Design the single shaft of a small servo motor with a brake and an encoder. Stations count from the flange face, positive toward the load.

- Coupling: 8 h6, plain, from +3 to +25
- Front bearing: bore 10, 0 to −5, pressed on from the front; inner ring 12.9 outside
- Two rotor cores: bore 9, −8 to −24.8, pressed on from the rear
- Brake hub: bore 8, −42.5 to −47.5, from the rear
- Brake magnet: stationary, bore 8.6, −51 to −79
- Rear bearing: bore 6, −80.5 to −86.5, from the rear; inner ring 9.2 outside
- Encoder hub: bore 5 H6, from −86.5 to its floor at −93.8; an M2.5 × 6 screw through its 1.8 mm floor must clamp it against the bearing's inner ring
- Loads: 78 N across at +20, 54 N thrust rearward, 0.557 N m, 6,000 rpm
- 20,000 a year

Five parts go on from the rear, so the diameters fall that way: 9.018 for the cores, 8.018 for the brake hub, 6.005 for the bearing and 4.99 for the encoder hub. Each part slides freely until it meets its own seat. A 12 mm collar between −5 and −8 stops the front bearing on one side and the cores on the other.

The shaft is C45, turned from bar, hardened and tempered, then ground between centres so that all seats share one axis. Bending is worst where the 8 mm end begins, at +2.7: 78 × 17.3 N mm gives 27 MPa.

Through the brake magnet the shaft is 7.8 mm, which leaves 0.4 mm all round and a 0.9 mm shoulder for the rear bearing. The 6 mm journal stops 0.3 mm inside the bearing, and the shaft's end 0.3 mm before the hub's floor. The screw's pull therefore reaches the inner ring. Its thread shares the rear end with a grinding centre.

CAD program (build123d, mm):

```python
"""Shaft."""

from math import radians, tan
from build123d import *

LEAD = 0.3  # lead-in of the encoder hub's seat
FRONT_BEARING = (10, 19, 5, 12.9)  # 6800, the floating one, which passes through the stator with the rotor
REAR_BEARING = (6, 17, 6, 9.2)  # 606, the fixed one
FRONT_BEARING_Z, REAR_BEARING_Z = -5, -86.5  # their rear faces
REAR_SHOULDER_Z = REAR_BEARING_Z + REAR_BEARING[2]
SHEET_T = 0.35
SHEETS = 48
STACK_Z, STACK_L = -8, SHEETS * SHEET_T
STACK_REAR = STACK_Z - STACK_L
CORE_BORE = 9
SHAFT_D, SHAFT_L, TIP_CHAMFER = 8, 25, 0.5
ROOT_D, STEP_Z = 9, 2.7
CENTRE_D, CENTRE_DRILL, CENTRE_DEPTH = 3.6, 1.6, 4
JOURNAL_Z, COLLAR_D, WAIST_D, TAIL_SHAFT_D, ENCODER_SEAT_D = 0.3, 12, 8.8, 7.8, 5
PRESS, JOURNAL_PRESS, SLIP = 0.018, 0.005, 0.01  # fits of cores and brake hub, bearings, and encoder hub, on seats ground within 0.006
CLAMP_GAP = 0.3  # journal and shaft end stop short, so that the encoder hub clamps the rear bearing's inner ring
SHAFT_END_Z, END_M, END_THREAD, END_CENTRE_D = -93.5, 2.5, 5, 3
HUB_BORE, HUB_L, HUB_Z = 8, 5, -42.5
UP = (Align.CENTER, Align.CENTER, Align.MIN)
DOWN = (Align.CENTER, Align.CENTER, Align.MAX)
PITCH = {1.6: 0.35, 2: 0.4, 2.5: 0.45, 3: 0.5}


def section(*points):
    """Half of a turned section, from (radius, z) points; a third number rounds that corner."""
    with BuildSketch(Plane.XZ) as half:
        Polygon(*[point[:2] for point in points], align=None)
        for r, z, corner in (point for point in points if len(point) == 3):
            fillet(half.vertices().sort_by_distance((r, z))[0], corner)
    return half.sketch


def drilled_hole(d, z, depth, way=-1):
    """A blind hole with the point of its drill."""
    floor = z + way * depth
    return revolve(section((0, z), (d / 2, z), (d / 2, floor), (0, floor + way * 0.3 * d)), Axis.Z, mode=Mode.PRIVATE)


def tapped_hole(m, z, depth, way=-1):
    """A blind thread; the tap drill goes three pitches deeper."""
    core, end, floor = (m - PITCH[m]) / 2, z + way * depth, z + way * (depth + 3 * PITCH[m])
    return revolve(section((0, z), (m / 2, z), (m / 2, end), (core, end), (core, floor), (0, floor + way * 0.6 * core)), Axis.Z, mode=Mode.PRIVATE)


def shaft_front():
    """The shaft from its tip to the collar, as (diameter, station)."""
    journal = FRONT_BEARING[0] + JOURNAL_PRESS
    return [(SHAFT_D - 2 * TIP_CHAMFER, SHAFT_L), (SHAFT_D, SHAFT_L - TIP_CHAMFER), (SHAFT_D, STEP_Z),
            (ROOT_D, STEP_Z - TIP_CHAMFER), (ROOT_D, JOURNAL_Z + TIP_CHAMFER), (journal, JOURNAL_Z), (journal, FRONT_BEARING_Z), (COLLAR_D, FRONT_BEARING_Z)]


def shaft_rear():
    """The shaft from its rear end to the collar, as (diameter, station)."""
    seat, journal, hub, core = ENCODER_SEAT_D - SLIP, REAR_BEARING[0] + JOURNAL_PRESS, HUB_BORE + PRESS, CORE_BORE + PRESS
    land, shoulder = REAR_BEARING_Z + CLAMP_GAP, REAR_SHOULDER_Z
    hub_end, core_end = HUB_Z - HUB_L - 1, STACK_REAR - 1
    return [(seat - 2 * LEAD, SHAFT_END_Z), (seat, SHAFT_END_Z + LEAD), (seat, land), (journal, land + TIP_CHAMFER),
            (journal, shoulder), (TAIL_SHAFT_D, shoulder), (TAIL_SHAFT_D, hub_end), (hub, hub_end + 0.5), (hub, HUB_Z),
            (WAIST_D, HUB_Z), (WAIST_D, core_end), (core, core_end + 0.5), (core, STACK_Z), (COLLAR_D, STACK_Z)]


cone = (CENTRE_D - CENTRE_DRILL) / 2 / tan(radians(30))
with BuildPart() as shaft:
    revolve(section((0, SHAFT_L), *[(d / 2, z) for d, z in shaft_front() + shaft_rear()[::-1]], (0, SHAFT_END_Z)), Axis.Z)
    with Locations((0, 0, SHAFT_L)):
        Cone(CENTRE_DRILL / 2, CENTRE_D / 2, cone, align=DOWN, mode=Mode.SUBTRACT)
    add(drilled_hole(CENTRE_DRILL, SHAFT_L, CENTRE_DEPTH), mode=Mode.SUBTRACT)
    add(tapped_hole(END_M, SHAFT_END_Z, END_THREAD, 1), mode=Mode.SUBTRACT)
    with Locations((0, 0, SHAFT_END_Z)):
        Cone(END_CENTRE_D / 2, 0, END_CENTRE_D / 2 / tan(radians(30)), align=UP, mode=Mode.SUBTRACT)

result = shaft.part
```
